A couch's wrist is a fork in which a drum tilts. This cover closes the right-hand cheek. Origin at the tilt axis in the fork's mid-plane; x points away from the elbow, y to the left, z up; mm.

- Cheek: a disc of radius 133, y = −125 to −147, with an encoder behind it that reaches y = −173. From the disc an arm of the same thickness runs back past the collar's joint, 90 half-high and waisted to 61 at x = −210.
- Three M5 threads in the cheek's rim, at y = −136, radius 133, at 15°, 237° and 290° from x toward z.
- A collar adjoins at x = −205, about 188 half-wide and 175 half-high. A left cover adjoins at y = 0.
- The drum, Ø404 at its top and 337 high above the axis, leans 25° back over the cover. Its stem, out to y = −105, swings with it, and so does the barrel under the stem, which is as wide and has a radius of 145 about the tilt axis. The drum's outer 5 is switching foam, which stops the tilt when it meets a hand.
- Hands may rest here, so screws must not stand out.
- Four a year.

The surface here is a round cheek with a hollow scooped out by the tilted drum, a slot for the stem, and screw bosses pointing three ways. No simple mould would release it, and four a year would not pay for a split one. So it is sintered in PA12, filled and painted.

The wall is 3 thick. The cheek's outside lies 190 from the mid-plane, which leaves 14 between the wall and the encoder. The nose is round, with a radius of 156 about the tilt axis. The hollow follows the drum at its full 25° lean and keeps 5 off its skin. The slot is open to y = −117, which clears the stem by 12.

Each boss runs from the cheek's rim out to the skin and is trimmed by it. The screw sits at the bottom of a Ø12 well and grips 4 mm, so nothing stands proud.

This cover ends 0.5 short of y = 0. Sintering holds about 0.3 %, which is 0.4 over the 136 from there to the screws, and their Ø5.5 holes give only 0.25, so covers that met with no gap could keep each other's screws from their threads. The left cover's designer is asked to end that one 0.5 short too. The seam is then 1 wide, more than the 0.8 by which the two together may come out too long.

CAD program (CadQuery, mm):

```python
"""Right wrist cover."""

import math
import cadquery as cq

WRIST_SWING = 25
DRAFT = 1.5
SHELL = 3
LEAN = math.tan(math.radians(DRAFT))
FORK_ROWS = [(-380, 177, 177, 172), (-325, 182, 182, 177), (-270, 186, 186, 180), (-215, 188, 178, 165),
             (-160, 189, 162, 132), (-105, 190, 152, 105), (-50, 190, 153, 96), (0, 190, 156, 95)]
FORK_JOINT, FORK_SLOT, FORK_SWEEP = -205, (-186, 117, -25), 5  # the covers' joint; the stem's slot; room round the tilted drum
DRUM_R, DRUM_TOP, DRUM_KNEE, DRUM_FOOT_R, DRUM_FOOT, DRUM_ROUND = 197, 337, 207, 152, 162, 35
DRUM_SKIN = 5
PARTING = 1  # between the left and the right cover; each gives half
CLEAR = {3: 3.4, 4: 4.5, 5: 5.5, 6: 6.6, 8: 9, 10: 11, 12: 13.5, 14: 15.5, 16: 17.5}
FLANGE_R = 133
FORK_Y = 125
CHEEK_T = 22
CHEEK_COVER_ANGLES = (237, 290, 15)
FORK_BOSS = (55, 32, 4)  # the screws' reach; the cheek's bosses before the skin trims them; what the screws grip


def polar(r, a):
    return r * math.cos(math.radians(a)), r * math.sin(math.radians(a))


def fork_section(x, wide, high, corner, inset, low=-1):
    """A section across the fork; low=0 gives its upper half."""
    wide, high, past = wide - inset, high - inset, inset
    side, root = high - wide * LEAN, high + past * LEAN
    points = [(-past, low * root), (wide, low * side), (wide, side), (-past, root)]
    outline = cq.Wire.makePolygon([cq.Vector(x, y, z) for y, z in points], close=True)
    corners = [v for v in outline.Vertices() if v.Y > wide / 2 and abs(v.Z) > 1]
    return outline.fillet2D(corner - inset, corners)


def fork_body(inset=0.0):
    """The +y half of the wrist: a swelling collar, a waist and a round cheek."""
    sections = [fork_section(*row, inset) for row in FORK_ROWS]
    cheek = (
        cq.Workplane("YZ")
        .add(fork_section(*FORK_ROWS[-1], inset, low=0))
        .toPending()
        .revolve(180, (0, 0, 0), (1, 0, 0))
    )
    return cq.Workplane(obj=cq.Solid.makeLoft(sections)).union(cheek)


def drum_body(inset=0.0, past=0.0):
    """The wrist's drum: upright, on a foot that draws in toward the stem."""
    r, slope = DRUM_R - inset, math.radians(35)
    knee_r = r - (DRUM_TOP - DRUM_KNEE) * LEAN
    knee = DRUM_KNEE + inset * math.tan(math.pi / 4 - slope / 2)
    foot_r = DRUM_FOOT_R - inset
    foot = knee - (knee_r - foot_r) * math.tan(slope)
    points = [(0, DRUM_FOOT - past), (foot_r - (foot - DRUM_FOOT + past) * LEAN, DRUM_FOOT - past), (foot_r, foot), (knee_r, knee),
              (r + past * LEAN, DRUM_TOP + past), (0, DRUM_TOP + past)]
    profile = cq.Wire.makePolygon([cq.Vector(x, 0, z) for x, z in points], close=True)
    bend = sorted(profile.Vertices(), key=lambda v: v.X)[-2]
    profile = profile.fillet2D(DRUM_ROUND - inset, [bend])
    return cq.Workplane("XZ").add(profile).toPending().revolve(360, (0, 0, 0), (0, 1, 0))


def tilted(body):
    return body.rotate((0, 0, 0), (0, 1, 0), -WRIST_SWING)


def cheek_screws():
    """Under the cheeks and at their nose"""
    return [cq.Plane(origin=(x, FORK_Y + CHEEK_T / 2, z), xDir=(0, 1, 0), normal=(x, 0, z))
            for x, z in (polar(FLANGE_R, a) for a in CHEEK_COVER_ANGLES)]


def fork_cover():
    """The +y half of the wrist's cover, dished for the tilted drum and slotted for the stem."""
    (x, y, z), dish = FORK_SLOT, DRUM_SKIN + FORK_SWEEP
    body = fork_body()
    room = fork_body(SHELL).cut(tilted(drum_body(-dish - SHELL, dish + SHELL)))
    cover = body.cut(room)
    for s in cheek_screws():
        cover = cover.union(cq.Workplane(s).circle(8).extrude(FORK_BOSS[1]))
    cover = cover.intersect(body)
    cover = cover.cut(tilted(drum_body(-dish, dish)))
    cover = cover.cut(cq.Workplane("XY").box(400, y + 1, 300, centered=False).translate((x, -1, z)))
    deep, grip = FORK_BOSS[0] + 0.5, FORK_BOSS[2]
    for s in cheek_screws():
        cover = cover.cut(cq.Workplane(s).circle(CLEAR[5] / 2).extrude(deep))
        cover = cover.cut(cq.Workplane(s).workplane(offset=grip).circle(6).extrude(deep - grip))
    return cover


def make_left_wrist_cover():
    keep = (
        cq.Workplane("XY")
        .box(600, 400, 800, centered=(False, False, True))
        .translate((FORK_JOINT + 0.6, PARTING / 2, 0))  # room for the sintering's error
    )
    return fork_cover().intersect(keep)


result = make_left_wrist_cover().mirror("XZ")
```
